This part closes the inboard side of a robot's hub-motor wheel, holds one of its bearings and turns the brake's disc. All distances run inboard from the wheel's middle plane. The rim's face is at 22.5 mm, with a 116 mm bore and six M4 threads on a 130 mm circle; its outside is 140 mm. A 6004 bearing (20 x 42 x 12) sits from 12 to 24, and a 20 x 26 x 4 shaft seal belongs outside it. An encoder ring with a 52 mm bore, 4 wide, starts at 12.5. The motor's windings reach 17.5, out to a radius of 51. The brake's body starts at 29 and has a 42 mm bore; its disc, 6 thick with a 34.1 mm square hole, is centred at 35 and takes 25 N m. The wheel carries 550 N on dusty, mopped floors. 1,200 a year.

Bearing seat, spigot and seal bore must run true to each other, so this is a turned part, in 6061-T6.

A 139 mm flange, 5 mm thick, lies on the rim and takes the six screws. A 3 mm spigot of 115.96 mm centres it, and its inner face at 19.5 clears the windings by 2 mm. A 52 mm boss reaches in to 12: the bearing sits inside it in a 41.98 mm press seat, and the encoder ring outside.

Outward, a 40 mm nose runs into the brake, to 40 mm, with a 26 mm bore for the seal. From 28.5 on it is milled to a 34 mm square with rounded corners, leaving at least 4 mm of wall. Each flat is 21 mm long; 25 N m over four of them presses with about 19 MPa on the loaded halves.

The outside is powder coated against wet floors, with the seats and the square masked.

The part in CadQuery (millimetres):

```python
"""Inner cover. Its square nose drives the brake's disc."""

import cadquery as cq

CLEAR = {2.5: 2.9, 3: 3.4, 4: 4.5, 5: 5.5, 6: 6.6, 8: 9}
TYRE_W = 45
RIM_PCD = 130
RIM_SCREWS = 6
RIM_W = TYRE_W
RIM_STEP = 116
COVER_D = 139
COVER_T = 5
COVER_SPIGOT = 3
COVER_BOSS = 52
SPIGOT_PLAY = 0.04
BRAKE_HUB, BRAKE_SQUARE = (40, 40), 34  # on the inner cover: diameter, end; across flats
BEARING_D = 42
BEARING_W = 12
BEARING_Z = 12
BEARING_RELIEF = (34, 0.5)
BEARING_SEAT = BEARING_D - 0.02
SEAL_D = 26

AXLE_TIP = BEARING_Z + BEARING_W
COVER_FACE = RIM_W / 2 + COVER_T


def hub_cover(bore, nose):
    """A cover that centres in that bore of the rim; nose: the outline of its middle, (radius, z), from the face outward."""
    seat, inner, relief = RIM_W / 2, RIM_W / 2 - COVER_SPIGOT, AXLE_TIP + BEARING_RELIEF[1]
    bearing, boss, spigot, rim, seal, top = BEARING_SEAT / 2, COVER_BOSS / 2, (bore - SPIGOT_PLAY) / 2, COVER_D / 2, SEAL_D / 2, nose[-1][1]
    body = (
        cq.Workplane("XZ")
        .polyline([
            (bearing + 0.5, BEARING_Z), (boss - 0.5, BEARING_Z), (boss, BEARING_Z + 0.5), (boss, inner),
            (spigot - 0.3, inner), (spigot, inner + 0.3), (spigot, seat),
            (rim, seat), (rim, COVER_FACE - 0.5), (rim - 0.5, COVER_FACE),
            *nose,
            (seal + 0.5, top), (seal, top - 0.5), (seal, relief),
            (BEARING_RELIEF[0] / 2, relief), (BEARING_RELIEF[0] / 2, AXLE_TIP),
            (bearing, AXLE_TIP), (bearing, BEARING_Z + 0.5),
        ])
        .close()
        .revolve(360, (0, 0), (0, 1))
    )
    holes = (
        cq.Workplane("XY", origin=(0, 0, COVER_FACE))
        .polarArray(RIM_PCD / 2, 0, 360, RIM_SCREWS)
        .circle(CLEAR[4] / 2)
        .extrude(-COVER_T)
    )
    return body.cut(holes)


INNER_NOSE = [(BRAKE_HUB[0] / 2, COVER_FACE), (BRAKE_HUB[0] / 2, BRAKE_HUB[1] - 0.5), (BRAKE_HUB[0] / 2 - 0.5, BRAKE_HUB[1])]
SQUARE_Z = COVER_FACE + 1

cover = hub_cover(RIM_STEP, INNER_NOSE)
around_square = (
    cq.Workplane("XY", origin=(0, 0, SQUARE_Z))
    .circle(BRAKE_HUB[0])
    .rect(BRAKE_SQUARE, BRAKE_SQUARE)
    .extrude(BRAKE_HUB[1] - SQUARE_Z)
)

result = cover.cut(around_square)
```
